- A robot vacuum's dust container slides into its bay and must meet two air openings without leaking. This part closes the gap round both.
- Datum: middle of the lower opening's bottom edge, in the bay's wall.
- Openings in the wall: 57 mm wide from 0 to 19 mm up, and 49 mm wide from 35.9 to 43.6 mm up.
- Container's ports: 52 mm wide from 0.5 to 15.5 mm, and 48 mm wide from 36 to 42 mm.
- Gap between the two flat, parallel faces when the container is home: 3.0 mm. It closes square to the faces.
- The deck above starts at 46 mm.
- Suction up to 2 kPa, with dusty air.
- The latch should not have to hold more than about 10 N from this seal.
- 60,000 a year.

The latch's 10 N is the tight limit, so the seal must be soft and narrow. I cut it from soft closed-cell foam, 4 mm thick, which the 3 mm gap squeezes by a quarter.

Each opening gets a ring only 2.4 mm wide. Together with the web between them the foam covers about 700 mm². The foam must bear at most 14 kPa at 25 % squeeze, so the latch holds at most 700 x 0.014 = 9.8 N, just within its limit. Wider rings would exceed it.

Open-cell foam is softer: it bears some 10 kPa at 30 % squeeze, and would load the latch with at most 700 x 0.01 = 7 N. But it would not seal: squeezed by only a quarter, it lets air through its cells, and it would have to be squeezed by well over half.

The windows are 57 x 19 mm and 49 x 7.3 mm. They surround the container's ports, so foam does not hang into the air stream. The upper ring ends 45.6 mm up, just below the deck.

A web 3 mm wide joins the rings. One piece is then placed in one go, with the rings at the right distance. The outline is flat with one thickness, which a steel-rule die cuts from the roll.

The part in CadQuery (millimetres):

```python
"""Port seal. Two narrow rings on a web, to be cut from soft closed-cell foam that bears at most 14 kPa where it is squeezed by 25 %: 9.8 N on the latch. Open-cell foam would leak."""

import cadquery as cq

SEAM = 29
THROAT_X = 28.5
THROAT_TOP = 48
DUCT_R = 26
DUCT_Z = (63.4, 72.6)
DUCT_WALL = 1.5


def straight(x0, x1, y0, y1, z0, z1, r=0):
    block = cq.Workplane("XY", origin=((x0 + x1) / 2, (y0 + y1) / 2, z0)).rect(x1 - x0, y1 - y0).extrude(z1 - z0)
    return block.edges("|Z").fillet(r) if r else block


PORT_SEAL_T = 4
PORT_SEAL_W = 2.4
PORT_WINDOWS = [(-x, x, z0 - SEAM, z1 - SEAM) for x, z0, z1 in ((THROAT_X, SEAM, THROAT_TOP), (DUCT_R - DUCT_WALL, DUCT_Z[0] + DUCT_WALL, DUCT_Z[1] - 0.4))]

p = straight(-1.5, 1.5, PORT_WINDOWS[0][3], PORT_WINDOWS[1][2], 0, PORT_SEAL_T)
for x0, x1, y0, y1 in PORT_WINDOWS:
    p = p.union(straight(x0 - PORT_SEAL_W, x1 + PORT_SEAL_W, y0 - PORT_SEAL_W, y1 + PORT_SEAL_W, 0, PORT_SEAL_T, 1 + PORT_SEAL_W))
for window in PORT_WINDOWS:
    p = p.cut(straight(*window, 0, PORT_SEAL_T, 1))

result = p
```
